A closed motor loses about 110 W and needs air blown along its housing, whichever way it turns. Speed is up to 1,800 rpm, in a 40 °C room that is hosed down.

Measure from the front end of the fan's seat on the shaft, positive to the rear.
- Seat: 14 mm round up to 17 mm. From 2 mm on it has a flat 5.8 mm from the axis; the step where the flat begins is the forward stop.
- A retaining ring sits on the shaft at 14.1 mm.
- The bearing shield's hub ends at -2.5 mm.
- The cowl is 120 mm inside and its end wall is at 30 mm. Air comes in through holes centred within 42 mm of the axis and leaves forward, round the rim.
- Keep 2 mm clear of everything fixed, and don't rattle on the shaft.

Make 20,000 a year.

Running both ways rules out curved blades, so nine straight radial ones stand on a 2 mm disc, 100 mm across. They draw air from the grille and throw it outward, where the cowl turns it. The fan is 22 mm high, which leaves 8 mm to the end wall and 10 mm at the rim. Towards the hub the blades slope down to 14 mm, so the inlet is open and the retaining ring can be reached.

It is injection moulded in PA6-GF30, which stays stiff in warm air and doesn't rust. Blades and hub all lie along the pull.

A moulded bore needs draft, and a drafted bore would grip at one end only. So the bore is moulded clear of the shaft, and seven slim ribs without draft do the gripping: five on the round, two on the flat. They are 0.1 mm tight on the diameter and crush as the fan is driven on. The flat carries the torque.

CAD program (CadQuery, mm):

```python
"""Fan."""

import cadquery as cq

FAN_FIT = 0.1
FAN_X = 156
FLAT_X = 158
FAN_SEAT_D = 14
FAN_FLAT = 5.8
FAN_HUB_L = 14
FAN_D, FAN_H, FAN_WALL, FAN_BLADES, FAN_RIB_R = 100, 22, 2, 9, 1


def pin(d, length, draft):
    """A drafted boss or core pin that stands on z = 0, d across at its foot."""
    return cq.Workplane("XY").circle(d / 2).extrude(length, taper=draft)


hub, flat, crush = FAN_SEAT_D / 2 + FAN_WALL + 0.8, FLAT_X - FAN_X, FAN_RIB_R - FAN_FIT / 2

star = (
    cq.Sketch()
    .circle(hub)
    .parray((FAN_D / 2 + hub) / 2 - 1.2, 0, 360, FAN_BLADES)
    .rect(FAN_D / 2 - hub, FAN_WALL + 0.2)
    .reset()
    .clean()
    .vertices()
    .fillet(0.8)
    .reset()
)
blades = cq.Workplane("XY", origin=(0, 0, FAN_WALL)).placeSketch(star).extrude(FAN_H - FAN_WALL, taper=1)

# the foot of the hub and blades, without the rim of the disc
inside = FAN_D / 2 - 1
foot = cq.selectors.BoxSelector(
    (-inside, -inside, FAN_WALL - 0.1), (inside, inside, FAN_WALL + 0.1), boundingbox=True
)
fan = pin(FAN_D, FAN_WALL, 2).union(blades).edges(foot).fillet(0.5)

dish = (
    cq.Workplane("XZ")
    .polyline([(0, FAN_HUB_L), (hub + 2, FAN_HUB_L), (FAN_D / 4, FAN_H), (0, FAN_H)])
    .close()
    .revolve(360, (0, 0, 0), (0, 1, 0))
)
seat_flat = (
    cq.Workplane("XY")
    .box(FAN_SEAT_D, FAN_SEAT_D, FAN_HUB_L, centered=(True, False, False))
    .rotate((0, 0, 0), (1, 0, 0), 0.55)
    .translate((0, FAN_FLAT + 0.25, flat))
)
seat = pin(FAN_SEAT_D + 0.5, FAN_HUB_L, 0.55).cut(seat_flat)
fan = fan.cut(dish).cut(seat)

# crush ribs without draft grip the seat and its flat all along the hub
rib_plane = cq.Workplane("XY", origin=(0, 0, flat + 0.5))
rib_l = FAN_HUB_L - flat - 0.5
seat_ribs = rib_plane.polarArray(FAN_SEAT_D / 2 + crush, 150, 240, 5).circle(FAN_RIB_R).extrude(rib_l)
flat_ribs = (
    rib_plane.pushPoints([(-2.5, FAN_FLAT + crush), (2.5, FAN_FLAT + crush)])
    .circle(FAN_RIB_R)
    .extrude(rib_l)
)

result = fan.union(seat_ribs).union(flat_ribs)
```
